An inversion table stands on two hinged frames, and this leg, one of a pair, joins the front floor tube to the hinge. Taking the centre of its top end as datum, it meets a flat steel bracket face, 52 mm high and 37 mm wide over its rounded edges, at 68° to that face, and runs down and forward at 36° from vertical to a 50 mm round floor tube whose axis is 1042 mm away; a 38 mm round crossbar butts on its inner side 483 mm from the datum, and all three joints are welded. Each foot pushes up with 830 N when the user steps on, while the crossbar pushes the leg back and 42° downward with 770 N, or with 460 N and no crossbar load when he hangs; the leg must not yield at 1.5 times either, and 40,000 painted legs are needed a year for dry rooms.

Stepping on bends the leg most at the crossbar, which lies 1042 − 483 = 559 mm from the floor tube, or 328 mm horizontally: 830 N × 0.328 m = 272 Nm. Hanging bends it most at the top, 612 mm horizontally from the floor tube: 460 N × 0.612 m = 282 Nm.

I use 40 x 30 mm rectangular tube with a 1.5 mm wall in S355, the 40 mm side in the plane of bending. Its section modulus is about 2190 mm³, so the stress is 129 MPa, or 193 MPa at 1.5 times. The sharp end of the mitre will be stressed more locally and needs a proof test.

The tube is sawn to length. Its top is mitred 22° off square, which makes a 43 mm long face that fits on the bracket with room for weld. The lower end is notched to the 50 mm floor tube.

Welding seals both ends, so a 4 mm vent goes through the underside 100 mm from the floor tube's axis, where bending is small. The leg is powder-coated after welding.

CAD program (CadQuery, mm):

```python
"""Front leg."""

from math import cos, radians, sin, sqrt
import cadquery as cq

PIVOT_H, REAR_LEAN, FRONT_LEAN = 1062, 32, 36
LEG_D, LEG_W = 40, 30
FRONT_LEG = (LEG_D, LEG_W, 1.5, 3)
FLOOR_D = 50
CAP_WALL = 3
FLOOR_Z = FLOOR_D / 2 + CAP_WALL
LOCK_AT = 211
VENT_D = 4
VENT_AT = 100
BRACKET_T = 3
WEB_X = LEG_D / 2 + BRACKET_T
FRONT_MITRE = 90 - REAR_LEAN - FRONT_LEAN
FRONT_Z = PIVOT_H - WEB_X * sin(radians(REAR_LEAN)) - LOCK_AT * cos(radians(REAR_LEAN))
FRONT_L = (FRONT_Z - FLOOR_Z) / cos(radians(FRONT_LEAN))


def box_tube(size, start, end, plane="YZ"):
    """Rectangular tube along the plane's normal."""
    w, h, wall, corner = size
    outer = cq.Sketch().rect(w, h).vertices().fillet(corner)
    inner = cq.Sketch().rect(w - 2 * wall, h - 2 * wall).vertices().fillet(corner - wall)
    base = cq.Workplane(plane).workplane(offset=start)
    bore = base.placeSketch(inner).extrude(end - start, combine=False)
    return base.placeSketch(outer).extrude(end - start).cut(bore)


def cross_holes(piece, d, places, width=100):
    """Holes along y at (x, z), in the piece being built."""
    return piece.cut(
        cq.Workplane("XZ").pushPoints(places).circle(d / 2).extrude(width / 2, both=True)
    )


def notch_reach(leg, d):
    """How far a leg's end stays from the axis of the tube that it is notched onto."""
    return round(sqrt((d / 2) ** 2 - (LEG_D / 2 - leg[2]) ** 2))


mitre = radians(FRONT_MITRE)
mitre_plane = cq.Plane(
    origin=(0, 0, 0),
    xDir=(cos(mitre), 0, sin(mitre)),
    normal=(-sin(mitre), 0, cos(mitre)),
)
above_mitre = cq.Workplane(mitre_plane).rect(5 * LEG_D, 5 * LEG_D).extrude(3 * LEG_D)

leg = box_tube(FRONT_LEG, notch_reach(FRONT_LEG, FLOOR_D) - FRONT_L, LEG_D, "XY")
leg = leg.cut(above_mitre)
leg = cross_holes(leg, FLOOR_D, [(0, -FRONT_L)])
leg = leg.cut(
    cq.Workplane("YZ", origin=(0, 0, VENT_AT - FRONT_L)).circle(VENT_D / 2).extrude(-LEG_D)
)  # weld vent

result = leg
```
